An ultrasonic rangefinder has to ride on the output arm of a small neck motor and turn with it, looking forward. The arm offers a flat 9 mm hub, with a pilot hole for a 2.2 mm tapping screw on the turning axis, and a 1.5 mm pin 9 mm behind that axis which stands 4 mm above the hub's top. The rangefinder is a 43 × 20 mm board with two cans, 16 mm across and 11 mm long, on 22.5 mm centres at mid-height; it has 2.8 mm holes at two opposite corners, upper right and lower left seen from in front, 18.7 mm sideways and 7.6 mm up or down from its middle. The motor gives at most 5.5 mN m, so the head must be light. Indoor use, 50 a year.

The motor is weak and the arm is the head's only bearing, so I want one thin piece and no bracket. A laser-cut aluminium sheet, 0.8 mm thick with a single bend, weighs about 3 g.

The upright face is 44 × 24 mm, just larger than the rangefinder's board. Two 16.4 mm holes take the cans with 0.4 mm of play and leave 6.1 mm between them. Two 2.8 mm holes match those of the board, so wire can tie the two together.

The foot runs back from the face and narrows to a 14 mm tongue over the arm. A 2.3 mm hole on the axis takes the screw. A 1.7 mm hole 9 mm behind it fits over the pin and fixes the direction; full motor torque puts only 5.5 / 9 = 0.6 N on that pin. The face stands 11.5 mm ahead of the axis, and the inside of the bend has a 0.8 mm radius.

The part in build123d (millimetres):

```python
"""Face plate."""

from build123d import *

RIGHT, LEFT = -1, 1
ARM_PIN_R = 9
FACE_W, FACE_H, FACE_T, FACE_Y, FACE_BEND_R = 44, 24, 0.8, -11.5, 0.8
FOOT_L, TONGUE_W, TONGUE_END, FOOT_HOLE, FOOT_SCREW_HOLE = 11, 14, 12.5, 1.7, 2.3
EYE_PITCH = 22.5
EYE_Z = 12.3
EYE_HOLE = 16.4
TIE_HOLE = 2.8
TIE_AT = (18.7, 7.6)


def foot_outline():
    """The face plate's foot, seen from above, as far as the bend."""
    bend, back = FACE_Y + FACE_T + FACE_BEND_R, FACE_Y + FOOT_L
    with BuildSketch() as outline:
        Polygon((-FACE_W / 2, bend), (FACE_W / 2, bend), (FACE_W / 2, back), (TONGUE_W / 2, back), (TONGUE_W / 2, TONGUE_END),
                (-TONGUE_W / 2, TONGUE_END), (-TONGUE_W / 2, back), (-FACE_W / 2, back), align=None)
        fillet([v for v in outline.vertices() if v.Y > bend + 1], 2)
        with Locations((0, ARM_PIN_R)):
            Circle(FOOT_HOLE / 2, mode=Mode.SUBTRACT)  # clocked by the arm's pin
        Circle(FOOT_SCREW_HOLE / 2, mode=Mode.SUBTRACT)  # screwed to the middle of the hub
    return outline.sketch


def face_outline():
    """The face, seen from in front, above the bend."""
    with BuildSketch() as outline:
        with Locations((0, FACE_T + FACE_BEND_R)):
            Rectangle(FACE_W, FACE_H - FACE_T - FACE_BEND_R, align=(Align.CENTER, Align.MIN))
        fillet(outline.vertices().group_by(Axis.Y)[-1], FACE_T)
        for k in (RIGHT, LEFT):
            with Locations((k * EYE_PITCH / 2, EYE_Z)):
                Circle(EYE_HOLE / 2, mode=Mode.SUBTRACT)
            with Locations((k * TIE_AT[0], EYE_Z + k * TIE_AT[1])):
                Circle(TIE_HOLE / 2, mode=Mode.SUBTRACT)
    return outline.sketch


outer = FACE_T + FACE_BEND_R
with BuildPart() as plate:
    extrude(foot_outline(), amount=FACE_T)
    extrude(Plane.XZ.offset(-FACE_Y) * face_outline(), amount=FACE_T, dir=(0, 1, 0))
    with BuildSketch(Plane.YZ):
        with Locations((FACE_Y + outer, outer)):
            Circle(outer)
            Circle(FACE_BEND_R, mode=Mode.SUBTRACT)
            Rectangle(outer, outer, align=Align.MAX, mode=Mode.INTERSECT)
    extrude(amount=FACE_W / 2, both=True)

result = plate.part
```
